Cover for the back of a prosthetic hand. Datum: wrist axis and plug face; x to the thumb, y to the back, z to the fingers.
- Four finger motors run toward the wrist. Their axes pass (x,y,z) (29,5.5,120), (9,7.5,124), (-11,6,122), (-31,3.5,118), fanned by 3°, 1.5°, -1°, -3.5°. From these points, flanges of 15 mm end 20 lower, motors of 13 mm 60 lower.
- Knuckle housings, 19 mm wide, start 15 below those points and stay uncovered.
- Board leads reach y 17 between z 28 and 60.
- It meets the palm cover at y 3.5 and surrounds a 37 mm wrist collar that ends at z 23.
- M2 × 6 screws into posts with tops at y 7, at (x,z) (-20,93), (18,96), (-22.5,35).
- Clinics remove it first, and alone. Knocks, sleeves, sweat. 100 a year.

The motors lie higher than a flat back would, so the shell follows them with four ridges instead of growing thicker everywhere. Each ridge tapers toward the wrist and blends into the back with a radius of 8 mm, so that sleeves slide over it.

Such a shape, with bosses inside and 100 a year, is printed in PA12 powder. The wall is 1.6 mm. Over the motors' tails it may thin to 1 mm, where the ridge's radius is 7.8 mm and the motor's room 6.8 mm. Over the flanges' ends it thins to 1.1 mm, as the ridge's radius is 8.9 mm there and the flange's room 7.8 mm.

Three bosses stand on the posts. Each has a 2 mm floor under the screw's head, which leaves 4 mm of thread in the post, and a 4.4 mm counterbore that hides the head. The bosses narrow from 6 to 5.6 mm toward the posts, to pass between the motors.

The edge lies flat at y 3.5, and the wrist opening is 37.4 mm, so the shell lifts straight off.

CAD program (CadQuery, mm):

```python
"""Back shell."""

import math
import cadquery as cq

FINGERS = {"index": (29, -4.5, 120, 3, "medium", 9), "middle": (9, -2.5, 124, 1.5, "long", 7),
           "ring": (-11, -4, 122, -1, "medium", 8), "little": (-31, -6.5, 118, -3.5, "short", 6)}
MODULE = 0.5
TEETH = 26
WORM_D = 7
CENTRES = (MODULE * TEETH + WORM_D) / 2
FOOT = -15
FLANGE_D = 15
FLANGE_END = -20
MOTOR_D, GEARHEAD_LENGTH, MOTOR_LENGTH, ENCODER_LENGTH = 13, 15, 22, 3
MOTOR_END = FLANGE_END - GEARHEAD_LENGTH - MOTOR_LENGTH - ENCODER_LENGTH
HOUSING_WIDTH = 19
WRIST_BASE = 21
PAD_TOP = 110
SEAM_Y = 3.5
SHELL_WALL = 1.6
PALM_ROWS = [(WRIST_BASE, -23.3, 23.3, -23.3, 23.3, 2, 2), (27, -27.3, 25.5, -24.5, 23, 2.3, 2.1), (35, -32.5, 28.8, -25, 22.5, 2.6, 2.3),
             (50, -38, 33, -23, 20.6, 3.2, 2.6), (70, -39.8, 35.4, -19.8, 17.3, 4.2, 3.1), (90, -40.8, 37, -17, 13.2, 5.5, 3.4), (PAD_TOP, -41.5, 38.8, -15.3, 10.8, 6.5, 3.6)]
RIDGE_LENGTH, RIDGE_END_R, RIDGE_FADE, RIDGE_BLEND = 46, 7.8, 16, 8
SHELL_SCREWS, SHELL_BOSS_Y, SHELL_BOSS_FLOOR = ((-20, 93), (18, 96), (-22.5, 35)), 7, 2   # x, z
SHELL_COUNTERBORE_D, SHELL_BOSS_D = 4.4, 6   # DIN 974 for an M2 head, and the boss round it, which tapers to pass between the motors
BOSS_D = 5.6
FOOT_TOP = 26.5
COLLAR_D = 37


def block(x, y, z):
    """A box between the given pairs of coordinates."""
    return cq.Solid.makeBox(x[1] - x[0], y[1] - y[0], z[1] - z[0], cq.Vector(x[0], y[0], z[0]))


def spin(plane, outline):
    """A solid of revolution about the plane's upright axis from corners (diameter, height)."""
    return cq.Workplane(plane).polyline([(d / 2, h) for d, h in outline]).close().revolve(360, (0, 0, 0), (0, 1, 0))


def section(z, x0, x1, y0, y1, n_palm, n_back, mid):
    """A superellipse across z, widest at y = mid: n is 2 for an ellipse and 6 for nearly square."""
    x, half, edges = (x0 + x1) / 2, (x1 - x0) / 2, []
    for deep, power in ((y0 - mid, n_palm), (y1 - mid, n_back)):
        turns = [(math.cos(k * math.pi / 400), math.sin(k * math.pi / 400) * (k < 400)) for k in range(401)]
        fine = [(x + half * math.copysign(abs(c) ** (2 / power), c), mid + deep * s ** (2 / power)) for c, s in turns]
        run = [0]
        for a, b in zip(fine, fine[1:]):
            run.append(run[-1] + math.dist(a, b))
        points = []
        for k in range(13):
            s = run[-1] * k / 12
            i = min(sum(r <= s for r in run), 400) - 1
            t = (s - run[i]) / (run[i + 1] - run[i])
            (ax, ay), (bx, by) = fine[i], fine[i + 1]
            points.append(cq.Vector(ax + (bx - ax) * t, ay + (by - ay) * t, z))
        ways = [cq.Vector(0, math.copysign(run[-1] / 12, deep) * way, 0) for way in (1, -1)]
        edges.append(cq.Edge.makeSpline(points, tangents=ways, parameters=list(range(13)), scale=False))
    return cq.Wire.assembleEdges(edges)


def even(rows, count):
    """Rows at even steps, on curves that pass through the given ones without overshoot."""
    steps = [math.hypot(b[0] - a[0], max(abs(v - u) for u, v in zip(a[1:5], b[1:5]))) for a, b in zip(rows, rows[1:])]
    rates = [[(v - u) / h for u, v in zip(a, b)] for a, b, h in zip(rows, rows[1:], steps)]
    slopes = [rates[0], *([2 * p * q / (p + q) if p * q > 0 else 0 for p, q in zip(a, b)] for a, b in zip(rates, rates[1:])), rates[-1]]
    for i in range(count):
        s, k = i * sum(steps) / (count - 1), 0
        while k < len(steps) - 1 and s > steps[k]:
            s, k = s - steps[k], k + 1
        t, h = s / steps[k], steps[k]
        yield [(1 + 2 * t) * (1 - t) ** 2 * a + t * (1 - t) ** 2 * h * p + t * t * (3 - 2 * t) * b + t * t * (t - 1) * h * q
               for a, b, p, q in zip(rows[k], rows[k + 1], slopes[k], slopes[k + 1])]


def skin(rows, count, mid):
    """A smooth solid along z through rows (z, x0, x1, y0, y1, n_palm, n_back)."""
    return cq.Solid.makeLoft([section(*r, mid) for r in even(rows, count)])


def inset(rows, wall):
    """The rows of the room inside a wall."""
    def slope(k, i):
        a, b = rows[max(k - 1, 0)], rows[min(k + 1, len(rows) - 1)]
        return (b[i] - a[i]) / (b[0] - a[0])
    return [(r[0], *(r[i] + wall * math.hypot(1, slope(k, i)) * (1 if i % 2 else -1) for i in range(1, 5)), *r[5:]) for k, r in enumerate(rows)]


def longer(rows, below, above):
    """The same rows, run on past both ends so that they cut through."""
    return [(rows[0][0] - below, *rows[0][1:]), *rows[1:-1], (rows[-1][0] + above, *rows[-1][1:])]


MODULES = [cq.Location((x, y, z), (0, 1, 0), fan) for x, y, z, fan, *_ in FINGERS.values()]
MOTORS = [m * cq.Location((0, CENTRES, 0)) for m in MODULES]


def palm_body(depth=0.0):
    """The palm's outer body, or what lies the given depth under its skin."""
    return skin(longer(inset(PALM_ROWS, depth), depth / 4, depth / 4) if depth else PALM_ROWS, 14, 0)


def motor_room():
    return spin("XZ", [(0, 0), (FLANGE_D + 0.6, 0), (FLANGE_D + 0.6, FLANGE_END - 1), (MOTOR_D + 0.6, FLANGE_END - 10), (MOTOR_D + 0.6, MOTOR_END - 1), (0, MOTOR_END - 1)])


def ridge(motor):
    """The ridge over a finger's motor, blended into the back just under its skin."""
    top, end = HOUSING_WIDTH / 2, FOOT - RIDGE_LENGTH
    taper = (
        cq.Workplane("XZ")
        .moveTo(top, FOOT)
        .spline([((top + RIDGE_END_R) / 2, (FOOT + end) / 2), (RIDGE_END_R, end), (RIDGE_END_R / 2, end - RIDGE_FADE)], includeCurrent=True)
        .lineTo(0, end - RIDGE_FADE)
        .lineTo(0, FOOT)
        .close()
        .revolve(360, (0, 0, 0), (0, 1, 0))
    )

    def on_back(e):
        p = e.positionAt(0.5)
        return e.geomType() == "BSPLINE" and p.y > SEAM_Y and FOOT_TOP < p.z < PAD_TOP - 10

    return (
        cq.Workplane(obj=skin(longer(inset(PALM_ROWS, 0.2), -0.4, -0.4), 14, 0))
        .union(cq.Workplane(obj=taper.val().moved(motor * cq.Location((0, 0, 0), (0, 0, 1), -90))))
        .edges()
        .filter(on_back)
        .fillet(RIDGE_BLEND)
    )


half = HOUSING_WIDTH / 2

shell = cq.Workplane(obj=palm_body())
for m in MOTORS:
    shell = shell.union(ridge(m))

room = cq.Workplane(obj=palm_body(SHELL_WALL)).intersect(cq.Workplane(obj=block((-60, 60), (-40, 40), (WRIST_BASE + 1.5, 120))))
for m in MOTORS:
    room = room.union(cq.Workplane(obj=motor_room().val().moved(m)))
boss = spin("XY", [(0, 0), (BOSS_D, 0), (BOSS_D, SHELL_BOSS_FLOOR / 2), (SHELL_BOSS_D, SHELL_BOSS_FLOOR), (SHELL_BOSS_D, 20), (0, 20)])
for x, z in SHELL_SCREWS:
    room = room.cut(boss.translate((x, SHELL_BOSS_Y, z)))

shell = shell.cut(room).intersect(cq.Workplane(obj=block((-60, 60), (SEAM_Y, 40), (WRIST_BASE, 120))))
for k, m in enumerate(MOTORS):
    housing = block((-half - 3 * (k == 3) - 0.6, half + 3 * (k == 0) + 0.6), (-20, 20), (FOOT - 0.2, 10))
    shell = shell.cut(cq.Workplane(obj=housing.moved(m)))

collar_opening = cq.Workplane("XY", origin=(0, 0, 15)).circle((COLLAR_D + 0.4) / 2).extrude(10)
screw_holes = cq.Workplane("XZ").pushPoints(SHELL_SCREWS).circle(2.4 / 2).extrude(-30)
counterbores = (
    cq.Workplane("XZ", origin=(0, SHELL_BOSS_Y + SHELL_BOSS_FLOOR, 0))
    .pushPoints(SHELL_SCREWS)
    .circle(SHELL_COUNTERBORE_D / 2)
    .extrude(-20)
)

result = shell.cut(collar_opening).cut(screw_holes).cut(counterbores)
```
